- Senses overload in one breaker pole: it carries the current, warms, bends and pushes a trip bar. Three per breaker, 9,000 a year.
- Datum: the top of two copper pads, side by side at x = ±6.7, each 11 mm wide. Current comes in by one and leaves by the other.
- At 57.5 mm above the pads it carries an M3 setting screw, which stands 0.4 mm off the trip bar when cold. The latch lets go after another 0.55 mm.
- A steel armature passes on both sides, inner faces at x = ±13.
- Hold 20 A in 40 °C air; trip within 2 minutes at 40 A; survive a half-cycle fault.

Current must go up and come back, so the strip becomes a U: two legs joined at the top, each with its own brazed foot. That heats both legs over their full length without a separate heater.

It is 2 mm bimetal strip, 24.4 mm wide, which leaves 0.8 mm to the armature on each side. A 2.4 mm slot divides it into legs of 11 x 2 mm, or 22 mm². At about 3.3 milliohms they give 1.3 W at 20 A and 5.3 W at 40 A; that fourfold step separates holding from tripping, if the screw is set between the two. A 0.4 mm gap is too small for that. At 20 A in 40 °C air the strip reaches about 68 °C, 48 K above a cold 20 °C. With a flexivity of about 26 x 10⁻⁶ per K the tip then moves 26 x 10⁻⁶ x 48 x 57.5² / (2 x 2) = 1.03 mm, and with that gap 0.95 mm would release the latch, so the breaker might trip at its rated current. The breaker's designer is therefore asked for a cold gap of 0.6 mm in place of 0.4: the screw is backed off by 0.2 mm, a little under half a turn, before its thread is locked. The latch then lets go at 0.6 + 0.55 = 1.15 mm, 0.12 mm more than the tip moves at 20 A. For this gap the strip needs no other shape, as its tapped hole takes the screw at either setting. At 40 A the rise over the air grows from 28 to 112 K, which moves the tip 2.4 mm even in 20 °C air, so the pole still trips.

Both limits still have to be tested at that setting: that the pole holds 20 A in 40 °C air, and the trip time. The time comes out too long from cold. To move 1.15 mm the strip, about 24 g, must warm by 54 K; that takes some 600 J, or nearly 2 minutes at 5.3 W before any loss. On the way it loses about 1.3 W on average, as it does at 28 K over the air. That leaves 4 W and makes it 600 / 4 = 150 s, so in 20 °C air the pole misses its 2 minutes. In 40 °C air it has only 34 K to go, which takes about 85 s. A smaller gap is no cure: even 0.5 mm would take about 130 s, and would barely hold 20 A. Each further 0.1 mm of gap would add nearly 20 s, so the gap is no wider.

If the test confirms the miss, the strip must be thinner. At 1.5 mm it has a third more resistance and a quarter less mass; with a gap of 1.2 mm it would hold 20 A by the same 0.12 mm and trip after 61 K, or 510 J at a net 5.6 W: about 90 s. But a fault would heat it 1.8 times as much, so its half-cycle fault would have to be tested first.

The slot ends 45 mm above the pads. The solid head above it joins the legs and takes the tapped M3 hole, where the tip must move 1.15 mm in all to release the latch. At this quantity the strip is pierced, tapped and blanked in a die, and the feet are formed with a 2 mm inside radius. They are bent toward the low-expansion side, which must face the trip bar; the other way round, the strip would bend away from the bar and never trip it.

The part in OpenSCAD (millimetres):

```openscad
// Bimetal. ASTM B388 TM17, heated by the current up one leg and down the other: 3.3 milliohms in 22 mm2.
// z = 0 is the back of the breaker; the top of the copper pads, the brief's datum, is at z = PAD + STRAP_T = 12.

$fn = 96;

PAD = 10;
ROOM = 60;
STRAP_T = 2;
BIMETAL_T = 2;
BIMETAL_Y = -47.5;
BIMETAL_TOP = 73;
BIMETAL_TOE = -39.5;
LEG_W = 11;
LEG_X = 6.7;
CALIBRATION_Z = 69.5;
CORE_W = 2 * LEG_X + LEG_W;

foot = PAD + STRAP_T + BIMETAL_T / 2;
slot_w = 2 * LEG_X - LEG_W;
slot_top = 57;

function arc(c, r, from, to, steps = $fn / 4) =
    [for (i = [0:steps]) let (a = from + (to - from) * i / steps) c + r * [cos(a), sin(a)]];

// Section of an L of sheet of thickness t along a middle line, with inside radius r.
module bent(toe, corner, top, t, r) {
    c = corner + (r + t / 2) * [1, 1];
    polygon(concat(
        [[toe, corner[1] - t / 2]],
        arc(c, r + t, 270, 180),
        [[corner[0] - t / 2, top], [corner[0] + t / 2, top]],
        arc(c, r, 180, 270),
        [[toe, corner[1] + t / 2]]
    ));
}

difference() {
    rotate([90, 0, 90])
        linear_extrude(CORE_W, center = true)
            bent(BIMETAL_TOE, [BIMETAL_Y, foot], BIMETAL_TOP, BIMETAL_T, BIMETAL_T);

    // slot between the legs
    rotate([90, 0, 0])
        linear_extrude(ROOM)
            offset(r = 1) offset(delta = -1)
                translate([-slot_w / 2, 0])
                    square([slot_w, slot_top]);

    // calibration hole
    translate([0, 0, CALIBRATION_Z])
        rotate([90, 0, 0])
            cylinder(d = 3, h = ROOM);
}
```
